- Upper plate of a small robot's leg; it holds the knee up and outward from the body. Two work side by side in each leg.
- Datum: the hip screw, M3, at (0, 0); x outward, y up.
- A second M3 body screw at (-10, 0) fixes the angle.
- The knee screw, M3, lies 34 mm from the hip at 39° above x. Another plate hangs from it.
- The plate lies flat against a metal flange at the hip.
- Beside one of the two, another 2 mm plate on the same face of the flange ends at x = -15; they must not touch.
- Load: with half the robot's weight on one foot, the knee pushes up and bends each plate by 0.09 N m at the hip.
- Spare M3 holes along it are welcome, for users' own additions.
- Visitors can touch it.
- 2,400 a year.

At 2,400 a year this is among the most numerous plates in the robot, so it has to be the simplest: one flat laser cut in 2 mm 5052 aluminium, without bends or countersinks. It is the same on both faces and so fits left and right legs alike.

Two screws 10 mm apart at the body hold the angle, so the knee needs no stop. The strip is 12 mm wide round the hip screw and narrows to 10 at the knee and 9 at the inner end. At the hip hole, 0.09 N m in the plane of the plate gives about 2 MPa. Strength therefore sets nothing here; the width comes from leaving about 3 mm or more of metal beside each 3.2 mm hole. The inner end is only 9 wide so that it stops at x = -14.5, 0.5 mm short of the next plate on the flange.

Two spare holes divide the way to the knee into thirds, 11.3 mm apart. All ends are full rounds, and tumbling takes off the cut edge before anodising.

The part in CadQuery (millimetres):

```python
"""Thigh."""

import math
import cadquery as cq

T = 2
HOLE = 3.2  # clearance for M3
GRID = 10
EDGE = 5  # hole centre to plate edge
THIGH_L, THIGH_ANGLE = 34, 39


def polar(radius, angle, centre=(0, 0)):
    """The point at a radius and an angle in degrees from a centre."""
    a = math.radians(angle)
    return (centre[0] + radius * math.cos(a), centre[1] + radius * math.sin(a))


TAIL = (-GRID, 0)
KNEE = polar(THIGH_L, THIGH_ANGLE)
TAIL_R, HIP_R, KNEE_R = EDGE - 0.5, EDGE + 1, EDGE

# directions from the hole centres to where the straight flanks touch the arcs
tail_lean = math.degrees(math.acos((TAIL_R - HIP_R) / GRID))
knee_lean = math.degrees(math.acos((HIP_R - KNEE_R) / THIGH_L))
right = THIGH_ANGLE - knee_lean
left = THIGH_ANGLE + knee_lean

# the upper flanks meet in a corner just outside the hip circle
half = (left - tail_lean) / 2
corner = polar(HIP_R / math.cos(math.radians(half)), tail_lean + half)

result = (
    cq.Workplane("XY")
    .moveTo(*polar(TAIL_R, -tail_lean, TAIL))
    .lineTo(*polar(HIP_R, -tail_lean))
    .threePointArc(polar(HIP_R, (right - tail_lean) / 2), polar(HIP_R, right))
    .lineTo(*polar(KNEE_R, right, KNEE))
    .threePointArc(polar(KNEE_R, THIGH_ANGLE, KNEE), polar(KNEE_R, left, KNEE))
    .lineTo(*corner)
    .lineTo(*polar(TAIL_R, tail_lean, TAIL))
    .threePointArc(polar(TAIL_R, 180, TAIL), polar(TAIL_R, -tail_lean, TAIL))
    .close()
    .pushPoints([TAIL] + [polar(THIGH_L * k / 3, THIGH_ANGLE) for k in range(4)])
    .circle(HOLE / 2)
    .extrude(T / 2, both=True)
)
```
